The hollow lower arm of a welding robot ends in a round opening, closed by a cast cap that is taken off to reach the cables. The joint between them needs a seal.
- Datum: the axis of the opening.
- Arm: a flat machined face, from the opening's 138 mm diameter out to about 180 mm.
- Cap: a flat machined rim, 166 mm inside and 176 mm outside, with a round post, 15 mm across, about each screw.
- Five M5 screws on a 156 mm circle, the first at 10°. They clamp the cap, and nothing else limits how far it is drawn down.
- Dust, spatter and splashed coolant outside, IP65. Cables and a trace of grease inside.
- It must survive being taken off and put back.
- 400 a year.

With screws only 156 × sin 36° = 92 mm apart and a stiff cast rim, a thin solid gasket can be pressed evenly all round. I cut it from 1 mm NBR sheet, which stands oil and coolant, and count on the screws squeezing it to about 0.8 mm.

The ring copies the cap's rim, 176 mm outside and 166 inside. The screws lie inside that ring, so an ear of 7 mm radius reaches in round each one. That leaves 4.2 mm of rubber round a 5.5 mm hole, and water creeping along a thread still meets a seal. The ears end 71 mm from the axis, 2 mm short of the opening's edge, so they lie wholly on the arm's face. The five holes also hold the ring in place while the cap goes on.

CAD program (CadQuery, mm):

```python
"""Elbow cap gasket."""

import cadquery as cq

GASKET = 1
CLEARANCE = {3: 3.4, 4: 4.5, 5: 5.5, 6: 6.6, 8: 9, 10: 11, 16: 18}

CAP_R = 88
CAP_SCREWS = 5
SCREW_R = 156 / 2
SCREW_START = 10
COVER_WALL = 4

screw = 5
ear, hole = screw + 2, CLEARANCE[screw]

# An ear reaches in from the rim to each screw
ears = (
    cq.Workplane("XY")
    .polarArray((SCREW_R + CAP_R) / 2, SCREW_START, 360, CAP_SCREWS)
    .slot2D(CAP_R - SCREW_R + 2 * ear, 2 * ear)
    .extrude(GASKET)
)
opening = cq.Workplane("XY").circle(CAP_R - COVER_WALL - 1).extrude(GASKET).cut(ears)
holes = (
    cq.Workplane("XY")
    .polarArray(SCREW_R, SCREW_START, 360, CAP_SCREWS)
    .circle(hole / 2)
    .extrude(GASKET)
)

result = cq.Workplane("XY").circle(CAP_R).extrude(GASKET).cut(opening).cut(holes)
```
